- Closes the bottom of a turbomolecular vacuum pump and holds its motor and lower bearing on one axis. 1,000 a year.
- Datum: joint face under the aluminium body, which has a Ø80 × 8.5 mm recess and six M4 threads on Ø129 at −17, 28, 73, 163, 208 and 253°, anticlockwise from the exhaust.
- Below the datum: motor core Ø59.9, 2 to 22 mm; winding Ø47, down to 30 mm; bearing Ø26, 37.5 to 45.5 mm, floating on a greased rubber ring of 1.5 mm cord.
- Under the bearing: thrust ring Ø25.95 × 2 mm, free to sink 0.25 mm, on a Ø20.5 × 12.5 mm spring pushing 68 N.
- A Ø8 copper water tube under the body removes 100 W: six sides, corners on radius 56 rounded to 16 mm, legs at −41 and −64°.
- A syringe needle greases the bearing from −30°, with an M8 plug removed.
- Vacuum inside, air outside.
- Room: Ø200, 92 mm down.

Motor, bearing and joint must share one axis, so spigot, motor bore and bearing seat are turned in one chucking, and the taper last. Wrought aluminium 6061-T6 has no casting pores to leak. It also carries heat: even through a ring 8 mm high, 100 W reaches the tube with a drop of 100 × ln(45/30) / (2π × 167 × 0.008) = 5 K.

- The Ø79.9 spigot's groove squeezes a 2 mm O-ring by 25%.
- The Ø26.2 bearing seat leaves 0.1 mm all round, and its groove squeezes the rubber ring by 10%. A ledge stops the thrust ring after 0.25 mm.
- The spring well leaves a 2 mm floor. Air pressure stresses it to 0.75 × 0.1 × (10.5/2)² = 2 MPa.
- The round-bottomed tube bed is 8.3 mm wide, which leaves 0.15 mm for heat-conducting epoxy.
- Pockets in the taper seat the screw heads 7 mm below the joint.
- The grease port climbs 4° inward and ends just above the bearing.

The model, in FreeCAD:

```python
"""Lower housing, foot down: z = 0 is its underside, and the joint face under the body is at z = 62 (CONE_H)."""

import FreeCAD as App
import Part
from FreeCAD import Vector
from math import cos, radians, sin, tan

EDGE = 0.5                                  # chamfers
EASY = 0.05
GLAND_W = 2.7
GLAND_DEPTH = 1.5
THIN_CORD, THIN_W, THIN_DEPTH = 1.5, 2, 1.15  # O-rings at plug and bearing; this depth is the plug's, squeezed 23 %
PITCH = {3: 0.5, 4: 0.7, 5: 0.8, 6: 1, 8: 1.25}
CLEAR = {4: 4.5}
THREAD_DEPTH = {3: 8.5, 4: 11.5, 6: 10, 8: 16}
FOOT_R, TAPER, CONE_H = 36, 30, 62
SEAM_R, SEAM_H = 68.5, 2.5
FLUTE_Z, FLUTE_W, FLUTE_DEPTH = (18, 32, 46), 2, 0.7
CONE_SCREW_R, POCKET_D, POCKET_Z = 64.5, 9, 55
CONE_SCREW_ANGLES = [side + 45 * i for side in (28, 208) for i in (-1, 0, 1)]
CONE_SPIGOT_R, CONE_SPIGOT_H = 40, 8
MOTOR_FLOOR, MOTOR_ROOM_R = 31, 26
SPRING_Z, SPRING_WELL_R = 2, 10.5
GREASE_ANGLE = -30
LOWER_RISE = 4
RECESS_D = 20
LOWER_PORT_Z = 24
LOWER_RECESS = 7
NEEDLE_D = 3
LOWER_NEEDLE = 32
PLUG_M = 8
PLUG_SEAL = 9
BEARING_R = 13
BEARING_W = 8
SEAT_R, DAMPER_DEPTH = 13.1, 1.35           # the outer rings float on O-rings, squeezed 10 % and wiped with PFPE grease
DAMPER_Z = ([4], [2, 6])                    # ring heights on this bearing, then on the upper one, in the body; one and two put the critical speeds near 80 and 300 Hz
SHAFT_Z, SPAN, FLOAT = 24.5, 78, 0.25       # the bearings' shoulders; the only stop downward is under the thrust ring
SPRING_L = 12.5
CORE_Z = 40
CORE_R = 30
TUBE_D = 8
TUBE_END = 88
WATER_ANGLE, WATER_SPREAD, NOTCH_W, NOTCH_R = -52.5, 11.5, 10, 67
LOOP_R, LOOP_SIDES, BEND_R, BOND = 56, 6, 16, 0.15  # the tube is bonded into its bed with heat-conducting epoxy
BEARING_Z = (SHAFT_Z - BEARING_W, SHAFT_Z + SPAN)
BED_W = TUBE_D + 2 * BOND
TUBE_Z = CONE_H - BED_W / 2
LOOP_STEP = (360 - 2 * WATER_SPREAD) / LOOP_SIDES
WATER_ANGLES = (WATER_ANGLE + WATER_SPREAD, WATER_ANGLE - WATER_SPREAD)
X_AXIS, Z_AXIS = Vector(1, 0, 0), Vector(0, 0, 1)


def flank(z):
    """The cone's radius at a height."""
    return FOOT_R + z * tan(radians(TAPER))


def polar(r, angle, z=0):
    return Vector(r * cos(radians(angle)), r * sin(radians(angle)), z)


def radial(r, angle, z, rise=0):
    """A place whose z points away from the axis and whose y points up; a hole there climbs by rise."""
    return App.Placement(polar(r, angle, z), App.Rotation(Z_AXIS, angle + 90) * App.Rotation(X_AXIS, 90 + rise))


LOWER_PORT = radial(flank(LOWER_PORT_Z) - LOWER_RECESS, GREASE_ANGLE, LOWER_PORT_Z, LOWER_RISE)


def turned(profile):
    points = [Vector(r, 0, z) for r, z in profile]
    face = Part.Face(Part.makePolygon(points + points[:1]))
    return face.revolve(Vector(0, 0, 0), Z_AXIS, 360)


def ring(r0, r1, z0, z1):
    return turned([(r0, z0), (r1, z0), (r1, z1), (r0, z1)])


def gland(r, z):
    """Radii and heights of an O-ring's groove in a spigot."""
    return r - GLAND_DEPTH, r, z - GLAND_W / 2, z + GLAND_W / 2


def damper_grooves(bearing):
    heights = [BEARING_Z[bearing] + z for z in DAMPER_Z[bearing]]
    return [(SEAT_R, BEARING_R + DAMPER_DEPTH, z - THIN_W / 2, z + THIN_W / 2) for z in heights]


def round_ended(length, width):
    """A face from the origin along x, round at the origin and square at the far end."""
    r = width / 2
    end = Part.Arc(Vector(r, r, 0), Vector(0, 0, 0), Vector(r, -r, 0)).toShape()
    sides = Part.makePolygon([Vector(r, -r, 0), Vector(length, -r, 0), Vector(length, r, 0), Vector(r, r, 0)])
    return Part.Face(Part.Wire([end, *sides.Edges]))


def round_groove(root_r, z, width):
    face = round_ended(4 * width, width)
    face.Placement = App.Placement(Vector(root_r, 0, z), App.Rotation(X_AXIS, 90))
    return face.revolve(Vector(0, 0, 0), Z_AXIS, 360)


def pilot_depth(m):
    return THREAD_DEPTH[m] + 3 * PITCH[m]


def grease_port(needle):
    """Recess for a socket spanner, O-ring seat, thread, and the syringe's way to the bearing."""
    needle_r, pilot_r, thread_r = NEEDLE_D / 2, (PLUG_M - PITCH[PLUG_M]) / 2, PLUG_M / 2
    seal_r = PLUG_SEAL / 2 + THIN_CORD
    pilot, thread = pilot_depth(PLUG_M), THREAD_DEPTH[PLUG_M]
    return turned([(0, -needle), (needle_r, -needle), (needle_r, -pilot), (pilot_r, -pilot),
                   (pilot_r, -thread), (thread_r, -thread), (thread_r, -THIN_DEPTH), (seal_r, -THIN_DEPTH),
                   (seal_r, 0), (RECESS_D / 2, 0), (RECESS_D / 2, RECESS_D), (0, RECESS_D)])


def loop_path():
    """Centre line of the cooling tube: in along one leg, round the back, out along the other."""
    corners = [polar(LOOP_R, WATER_ANGLES[0] + i * LOOP_STEP, TUBE_Z) for i in range(LOOP_SIDES + 1)]
    points = [polar(TUBE_END, WATER_ANGLES[0], TUBE_Z), *corners, polar(TUBE_END, WATER_ANGLES[1], TUBE_Z)]
    edges = []
    start = points[0]
    for before, corner, after in zip(points, points[1:], points[2:]):
        back = (before - corner).normalize()
        ahead = (after - corner).normalize()
        inward = (back + ahead).normalize()
        half = back.getAngle(ahead) / 2
        bend_start = corner + back * (BEND_R / tan(half))
        bend_middle = corner + inward * (BEND_R / sin(half) - BEND_R)
        bend_end = corner + ahead * (BEND_R / tan(half))
        edges.append(Part.makeLine(start, bend_start))
        edges.append(Part.Arc(bend_start, bend_middle, bend_end).toShape())
        start = bend_end
    edges.append(Part.makeLine(start, points[-1]))
    return Part.Wire(edges)


def bed_profile():
    """Section of the tube's bed, with y = 0 at the cone's top face."""
    x, r = BED_W / 2, TUBE_D / 2
    k = r * (1 - cos(radians(45)))
    left, right = Vector(-x, r - BED_W, 0), Vector(x, r - BED_W, 0)
    bottom_left, bottom_right = Vector(r - x, -BED_W, 0), Vector(x - r, -BED_W, 0)
    top = Part.makePolygon([right, Vector(x, BED_W, 0), Vector(-x, BED_W, 0), left])
    return Part.Wire([Part.Arc(left, Vector(k - x, k - BED_W, 0), bottom_left).toShape(),
                      Part.makeLine(bottom_left, bottom_right),
                      Part.Arc(bottom_right, Vector(x - k, k - BED_W, 0), right).toShape(),
                      *top.Edges])


CONE_FLANK = [(FOOT_R - EDGE, 0), (flank(EDGE), EDGE), (flank(CONE_H - SEAM_H - EDGE), CONE_H - SEAM_H - EDGE)]
CONE_TOP = [(CONE_SPIGOT_R - EDGE, CONE_H + CONE_SPIGOT_H), (CONE_SPIGOT_R - EASY, CONE_H + CONE_SPIGOT_H - EDGE),
            (CONE_SPIGOT_R - EASY, CONE_H), (SEAM_R, CONE_H), (SEAM_R, CONE_H - SEAM_H), (CONE_FLANK[-1][0], CONE_H - SEAM_H)]
SEAT_FLOOR = SPRING_Z + SPRING_L - FLOAT
CONE_INSIDE = [(CORE_R + EDGE, CONE_H + CONE_SPIGOT_H), (CORE_R, CONE_H + CONE_SPIGOT_H - EDGE), (CORE_R, CORE_Z),
               (MOTOR_ROOM_R, CORE_Z), (MOTOR_ROOM_R, MOTOR_FLOOR), (SEAT_R + EDGE, MOTOR_FLOOR),
               (SEAT_R, MOTOR_FLOOR - 2 * EDGE), (SEAT_R, SEAT_FLOOR), (SPRING_WELL_R, SEAT_FLOOR)]
CONE_GLAND = gland(CONE_SPIGOT_R, CONE_H + CONE_SPIGOT_H / 2)
FLUTES = [(flank(z) - FLUTE_DEPTH, z, FLUTE_W) for z in FLUTE_Z]

cone = turned([(0, 0), *CONE_FLANK, *CONE_TOP[::-1], *CONE_INSIDE, (SPRING_WELL_R, SPRING_Z), (0, SPRING_Z)])
for groove in CONE_GLAND, *damper_grooves(0):
    cone = cone.cut(ring(*groove))
for flute in FLUTES:
    cone = cone.cut(round_groove(*flute))

# Round-bottomed bed of the cooling tube, with a notch where each end leaves
profile = bed_profile()
profile.Placement = radial(TUBE_END, WATER_ANGLES[0], CONE_H)
cone = cone.cut(loop_path().makePipeShell([profile], True, False))
for angle in WATER_ANGLES:
    notch = round_ended(2 * NOTCH_W, NOTCH_W)
    notch.Placement = App.Placement(polar(NOTCH_R - NOTCH_W / 2, angle, CONE_H), App.Rotation(Z_AXIS, angle))
    cone = cone.cut(notch.extrude(Vector(0, 0, -BED_W - EDGE)))

# Screw pockets and grease port
for angle in CONE_SCREW_ANGLES:
    place = polar(CONE_SCREW_R, angle)
    cone = cone.cut(Part.makeCylinder(POCKET_D / 2, POCKET_Z, place))
    cone = cone.cut(Part.makeCylinder(CLEAR[4] / 2, CONE_H + CONE_SPIGOT_H, place))
port = grease_port(LOWER_NEEDLE)
port.Placement = LOWER_PORT
cone = cone.cut(port)

result = cone.removeSplitter()
Part.show(result)
```
